A robot holds a painter's spray gun by its handle, and this part spaces the handle off the tool bracket. Measured from the bracket's flat face, the handle's near side lies 23 mm away. The handle is 28 mm wide and 20 mm thick, with its corners rounded to a radius of 5 mm. Two M5 screws, 21 mm to either side of its middle, run from a clamp beyond the handle into the bracket. A 4 mm pin stands out of the bracket in the middle and must reach 4 mm into a hole in the handle, so that a washed gun returns to its place. The trigger's pull loads the gun with 125 N across the handle. Solvent and paint get on everything. One goes into each robot, 24 a year.

The handle must lie 23 mm off the bracket and must not turn under the 125 N pull. A block does both. It is sawn from 6061-T6 flat bar, 58 x 20 x 27 mm, and one groove is milled in it; aluminium keeps weight off the wrist.

The groove is 28 mm wide and 4 mm deep, so its floor lies at 23 mm and its sides limit how far the handle can swing round the pin. But they end 1 mm short of the handle's flats: at the groove's mouth the rounded handle is only 27.8 mm wide. In a groove of 28.2 mm that would leave 0.4 mm of play, and over the block's 20 mm a washed gun could go back more than 1° askew. The 0.2 mm of play left by 28 mm halves the error, to 0.6°, and lets a handle with a film of paint still go in.

The pin does the exact locating. Its hole is reamed to 3.97 mm through the groove's floor, so the block is pressed on the pin and stays on the bracket while the gun is away. A grip over all 23 mm would be too long. The aluminium yields round the pin at about 200 MPa; with a friction of 0.12, pressing the block home would take π x 4 x 23 x 200 x 0.12 = 7 kN. That is 550 MPa in the pin, which would bend or be pushed back through the bracket. So the hole is opened to 4.2 mm from the bracket's side, 19 mm deep. The 4 mm left go on with 1.2 kN, and still hold the block easily. The pin stays put meanwhile: the bracket's softer 5052 yields round it at about 140 MPa, and over 8 mm holds it with π x 4 x 8 x 140 x 0.12 = 1.7 kN. The screws pass through 5.5 mm holes, with 4 mm of metal between each and the groove. The block is tumbled to take off its edges, then anodised black.

The part in CadQuery (millimetres):

```python
"""Gun saddle."""

import cadquery as cq

BRACKET_T = 8
BRACKET_X = 56
GUN_PIN = (4, 35)  # finds the gun's handle again after washing
GUN_X = 15
HANDLE_W = 20
HANDLE_H = 28
SADDLE_W = 20
SADDLE_L = 58
SADDLE_GROOVE = 4
CLAMP_PITCH = 42
CLEAR = {3: 3.4, 4: 4.5, 5: 5.5, 6: 6.6, 8: 9, 12: 13.5, 16: 18}

PRESS = -0.03
PIN_GRIP, PIN_ROOM = 4, 0.2  # the block grips the pin only so far under the groove; from there to the bracket its hole is wider than the pin
BRACKET_IN = BRACKET_X - BRACKET_T
SADDLE_H, SADDLE_GROOVE_W = BRACKET_IN - GUN_X - HANDLE_W / 2 + SADDLE_GROOVE, HANDLE_H  # the handle's rounding leaves 0.2 of play at the groove's mouth
CLAMP_SCREWS = [(way * CLAMP_PITCH / 2, 0) for way in (-1, 1)]

# takes the gun's handle
groove = (
    cq.Workplane("XY", origin=(0, 0, SADDLE_H - SADDLE_GROOVE))
    .box(SADDLE_GROOVE_W, SADDLE_W, SADDLE_GROOVE, centered=(True, True, False))
)

saddle = (
    cq.Workplane("XY")
    .box(SADDLE_L, SADDLE_W, SADDLE_H, centered=(True, True, False))
    .cut(groove)
    .faces("<Z").workplane(origin=(0, 0, 0))
    .pushPoints(CLAMP_SCREWS)
    .hole(CLEAR[5])
    .faces("<Z").workplane(origin=(0, 0, 0))
    .hole(GUN_PIN[0] + PRESS)
    .faces("<Z").workplane(origin=(0, 0, 0))
    .hole(GUN_PIN[0] + PIN_ROOM, SADDLE_H - SADDLE_GROOVE - PIN_GRIP)
)

result = saddle
```
